Four legs of an ironing board cross on one pin, and they must swing on it freely for years without working loose. The legs are 19.05 mm tubes with 0.8 mm walls and 6.5 mm holes, centred 24 and 45 mm either side of the middle, so the outer faces are 109.05 mm apart. Loose washers and a spacer between them ride on the pin. A standard M6 steel washer, 12 mm across and 1.6 mm thick, goes under one end. At the lowest height the inner and outer legs pull against each other with 211 N on each side. The tubes must not be squeezed together, and the ends should be low and smooth, since hands and clothes pass them. Indoor use, 200,000 a year.

A bolt and locknut would hold, but its tightness would depend on the fitter. A headed rivet, rolled over to a set height, always leaves the same play, so I make it 111.05 mm under the head: tubes, washer and 0.4 mm.

It is cold headed in C10C, soft enough to form, and zinc plated. The shank is 6 mm, and 211 N shears it at only 7.5 MPa. Bending counts for more. If the load sat on the tubes' centre lines, 21 mm apart, it would reach 4.4 N·m and about 210 MPa. The near walls should take most of it, but I want that joint tested.

Only the tail is hollow, 4.6 mm bore. The bore starts 2 mm inside the grip, within the washer and the play, so the tubes bear on solid steel. The tail rolls out to 9 mm across and 1 mm high. The head is 11 mm across, 2.4 mm high and rounded.

The model, in OpenSCAD:

```openscad
// Pivot rivet, drawn as set; curled = false gives it as headed, with a straight tail.
//
// The pin stands along z with the head's underside at z = 0, so the middle between the legs is at z = -pivot_x.

$fn = 96;

leg_d = 19.05;
outer_x = 45;
rivet_d = 6;
head_d = 11;
head_h = 2.4;
// semi-tubular: only the hollow tail is rolled over
tail_bore = 4.6;
tail_in = 2;
curl_d = 9;
curl_h = 1;
washer_t = 1.6;
play = 0.4;
pivot_x = outer_x + leg_d / 2;
grip = 2 * pivot_x + washer_t + play;
curled = true;

wall = (pow(rivet_d, 2) - pow(tail_bore, 2)) / (pow(curl_d, 2) - pow(tail_bore, 2));
end = -grip - (curled ? curl_h : curl_h / wall);
tail = curled
    ? [[curl_d / 2, end], [curl_d / 2, -grip], [rivet_d / 2, -grip]]
    : [[rivet_d / 2, end]];

module section() {
    r = head_h / 2;
    polygon(concat(
        [
            [0, tail_in - grip],
            [tail_bore / 2, tail_in - grip],
            [tail_bore / 2, end]
        ],
        tail,
        [
            [rivet_d / 2, 0],
            [head_d / 2, 0]
        ],
        [for (a = [0 : 360 / $fn : 90]) [head_d / 2 - r + r * cos(a), head_h - r + r * sin(a)]],
        [[0, head_h]]
    ));
}

rotate_extrude() section();
```
